Design the lift-out filter basket of a pool robot. Each robot has two, so 40,000 are needed a year.

- Datum: x outward from the robot's middle, y along the basket from its middle, z up from the pool floor.
- Seat: a deck opening x 46 to 119, y ±146.5, its corners 6 mm in radius. The deck falls from z = 193 at x = 46 to 186.5 at x = 128.
- Above: a lid's frame presses 2.3 mm over the deck. The well round the opening is free to y = ±165 for fingers, but for a screw at x = 92, y = ±155.6, whose seat is 10 mm wide and whose head stands 4.3 mm over the deck.
- Below: water enters through a sponge gasket, x 67.5 to 101.8, y ±83, with a hole x 73.5 to 95.8, y ±77. Its free top is at z = 41.5 and must be squeezed by 1.5 mm.
- Room: x 48 to 102 at the foot, 46 to 120 from z = 95 up to the deck, and 40.5 to 130 on the deck.
- Carries a 180 um mesh sleeve, 0.3 mm thick, and a non-return flap of 31.7 x 160 x 1.5 mm with three 3.2 mm holes, 55 mm apart and 5.2 mm from one long edge.
- Holds 1.75 litres at least and 20 N of wet dirt, in chlorinated water.

Dirt must stay in while water passes on every side, so this is a frame of bars with mesh in its windows. I mould PP round the mesh sleeve, which seals each window's edge without glue. Sixteen windows open in four directions, one slide for each.

The body tapers from rim to foot, follows the room and holds about 2 litres. Walls are 2 mm and the bars between windows 8 mm. The foot stands at z = 40, which gives the gasket its 1.5 mm.

A duct rises 58 mm from the foot, so dirt settles round it and not over the inlet. The flap lies on top. A ledge along one side carries three 3 mm pegs, whose ends are spread over the flap with a hot tool. The program draws them spread; the mould makes them straight and 6 mm long.

The rim is 2.2 mm thick and slopes with the deck, so it just fits under the lid's frame. At each end a tab 26 mm wide stands upright, 15 mm over the deck, to be pinched between finger and thumb. A tab turned outward for one finger would reach y = 159 and leave 6 mm to the wall of the well, and a fingertip needs about 12. Standing between y = 150.8 and 152.9, it leaves 12.1 mm beside it, and the lid leaves 20 mm over the deck there. It stands 0.7 mm outside the rim's edge, so that the lid's frame passes it even when the basket lies to one side. Each tab lifts half of 20 N of dirt and 1.4 N of basket, which takes a pinch of 18 N at a friction of 0.3, well within a hand's strength.

CAD program (FreeCAD, mm):

```python
"""Basket."""

import math
import FreeCAD as App
import Part
from FreeCAD import Vector

LEAST_DRAFT = 0.6  # bores, ribs and deep walls
DECK_HIGH, DECK_LOW, DECK_KNEE, DECK_FOOT = 193, 186.5, 46, 128
OPENING_X, OPENING_Y = 119, 146.5  # each basket's opening starts at the knee of the deck
INLET_X, INLET_Y, INLET_TOP = 69, 81, 40
FLAP_T = 1.5
PEG_D = 3
PEG_HEAD_D = 5.6
PEG_HEAD_H = 1.2
BASKET = [(INLET_TOP, 51, 88, 138), (104, 48.8, 113, 143), (200, 46.5, 118.5, 146)]
BASKET_WALL, BASKET_BAR, BASKET_RIM, MESH_T = 2, 8, 3.6, 0.3
LIFT_X, LIFT_Y, LIFT_RISE = (58, 84), (150.8, 152.9), 15  # a tab stands at each end of the rim, for finger and thumb
CHIMNEY_X, CHIMNEY_TOP, CHIMNEY_LEDGE, CHIMNEY_PEGS = 101.3, 98, 79, (-55, 0, 55)


def lean(height, degrees=LEAST_DRAFT):
    return abs(height) * math.tan(math.radians(degrees))


def drafted(outline, z0, z1, degrees=LEAST_DRAFT):
    """A counterclockwise outline, true at z0, drawn up to z1 and narrowing on the way."""
    foot = [Vector(x, y, z0) for x, y in outline]
    up = Vector(0, 0, 1)
    top = []
    for before, point, after in zip(foot[-1:] + foot[:-1], foot, foot[1:] + foot[:1]):
        u = (point - before).normalize()
        v = (after - point).normalize()
        inward = up.cross(u + v) * (lean(z1 - z0, degrees) / (1 + u.dot(v)))
        top.append(point + inward + up * (z1 - z0))
    return Part.makeLoft([Part.makePolygon(p + p[:1]) for p in (foot, top)], True, True)


def pad(x0, x1, y0, y1, z0, z1, r=0, draft=0):
    """A block that has these sides at z0 and narrows toward z1."""
    x0, x1 = sorted((x0, x1))
    y0, y1 = sorted((y0, y1))
    if draft:
        return drafted([(x0, y0), (x1, y0), (x1, y1), (x0, y1)], z0, z1, draft)
    block = Part.makeBox(x1 - x0, y1 - y0, z1 - z0, Vector(x0, y0, z0))
    if r:
        block = block.makeFillet(r, [e for e in block.Edges if e.BoundBox.ZLength > (z1 - z0) / 2])
    return block


def slab(points, way):
    """An outline drawn out to both sides of its plane."""
    face = Part.Face(Part.makePolygon(points + points[:1]))
    return face.translated(way * -1).extrude(way * 2)


def over_basket(rise):
    """All that lies more than rise over the sloping seat of the front basket."""
    slope = (DECK_HIGH - DECK_LOW) / (DECK_FOOT - DECK_KNEE)
    seat = [Vector(x, 0, DECK_HIGH + rise - slope * (x - DECK_KNEE)) for x in (20, 150)]
    return slab(seat + [Vector(150, 0, 260), Vector(20, 0, 260)], Vector(0, 190, 0))


def staked_peg():
    """A peg whose end a hot tool has spread over the flap."""
    shank = Part.makeCone(PEG_D / 2, PEG_D / 2 - lean(FLAP_T + 1), FLAP_T + 1, Vector(0, 0, -1))
    head = Part.makeCylinder(PEG_HEAD_D / 2, PEG_HEAD_H, Vector(0, 0, FLAP_T))
    return shank.fuse(head)


INLET_FLAP = (CHIMNEY_X - INLET_X - 0.6, 2 * INLET_Y - 2, [((INLET_X + CHIMNEY_LEDGE) / 2 + 0.5 - (INLET_X + CHIMNEY_X) / 2, y) for y in CHIMNEY_PEGS])


def basket_body(inset, low=0):
    """The tapered body of the front basket, smaller by inset, from low over its foot."""
    inner_side = [Vector(inner + inset, 0, z) for z, inner, _, _ in (BASKET[2], BASKET[0])]
    outer_side = [Vector(outer - inset, 0, z) for z, _, outer, _ in BASKET]
    (z0, _, _, y0), (z1, _, _, y1) = BASKET[0], BASKET[2]
    front = [Vector(0, inset - y0, z0), Vector(0, y0 - inset, z0), Vector(0, y1 - inset, z1), Vector(0, inset - y1, z1)]
    body = slab(inner_side + outer_side, Vector(0, 160, 0)).common(slab(front, Vector(160, 0, 0))).Solids[0]
    body = body.makeChamfer(4 - 0.59 * inset, [e for e in body.Edges if e.BoundBox.ZLength > 10])
    if low:
        body = body.cut(pad(0, 160, -160, 160, z0 - 1, z0 + low))
    return body


def chimney(out=0):
    """The duct that brings the water up into the basket, grown by out."""
    plan = [(INLET_X - out, -INLET_Y - out), (CHIMNEY_X + out, 0.8 - INLET_Y - out), (CHIMNEY_X + out, INLET_Y - 0.8 + out), (INLET_X - out, INLET_Y + out)]
    return drafted(plan, INLET_TOP, CHIMNEY_TOP)


def basket_windows():
    """The windows of all sides."""
    bar, low, mid, top = BASKET_BAR / 2, INLET_TOP + 10, BASKET[1][0], DECK_LOW - 8
    inner = [pad(40, 56, y0 + bar, y1 - bar, z0, z1) for y0, y1 in ((-135, -67.5), (-67.5, 0), (0, 67.5), (67.5, 135)) for z0, z1 in ((low, mid - bar), (mid + bar, top + 4))]
    outer = [pad(108, 125, s * bar, s * 134, mid + bar, top) for s in (-1, 1)]
    outer += [pad(86, 125, s * (INLET_Y + 8), s * 131, low, mid - bar) for s in (-1, 1)]
    outlines = ([(58, low), (85, low), (104, mid - bar), (57, mid - bar)], [(56, mid + bar), (106, mid + bar), (109, top), (55, top)])
    ends = [slab([Vector(x, y, z) for x, z in outline], Vector(0, 6, 0)) for y in (-141, 141) for outline in outlines]
    return inner + outer + ends


def round_chimney():
    """The part of the outer wall that has no mesh."""
    return pad(INLET_X, 130, -INLET_Y - 4, INLET_Y + 4, INLET_TOP, BASKET[1][0])


def lift_tab(side):
    """An upright tab at one end of the basket's rim, to be pinched between finger and thumb."""
    (x0, x1), (y0, y1), root = LIFT_X, LIFT_Y, OPENING_Y + BASKET_RIM
    foot = pad(x0, x1, side * (root - 1), side * (y0 + 1), DECK_LOW, 210, draft=LEAST_DRAFT)
    foot = foot.cut(over_basket(BASKET_WALL + 0.2))  # its foot is as thick as the rim
    tab = foot.fuse(pad(x0, x1, side * y0, side * y1, DECK_LOW, 210, draft=LEAST_DRAFT))
    tab = tab.cut(over_basket(LIFT_RISE))
    return tab.common(over_basket(0)).removeSplitter()


basket = basket_body(0)
rim = pad(DECK_KNEE - 5, OPENING_X + 5, -OPENING_Y - BASKET_RIM, OPENING_Y + BASKET_RIM, 180, 200, r=7)
basket = basket.fuse(rim.common(over_basket(0))).removeSplitter()
basket = basket.cut(over_basket(BASKET_WALL + 0.2))
basket = basket.fuse([lift_tab(s) for s in (-1, 1)]).removeSplitter()
basket = basket.cut(basket_body(BASKET_WALL, BASKET_WALL).cut(round_chimney().cut(basket_body(BASKET_WALL + MESH_T))))
basket = basket.cut(basket_windows())
basket = basket.fuse(chimney()).removeSplitter()
pegs = [staked_peg().translated(Vector(x + (INLET_X + CHIMNEY_X) / 2, y, CHIMNEY_TOP)) for x, y in INLET_FLAP[2]]
basket = basket.fuse(pegs).removeSplitter()
ledge = pad(60, CHIMNEY_LEDGE, -90, 90, CHIMNEY_TOP - BASKET_WALL, CHIMNEY_TOP + 1)
basket = basket.cut(chimney(-BASKET_WALL).cut(ledge))

result = basket.removeSplitter()
Part.show(result)
```
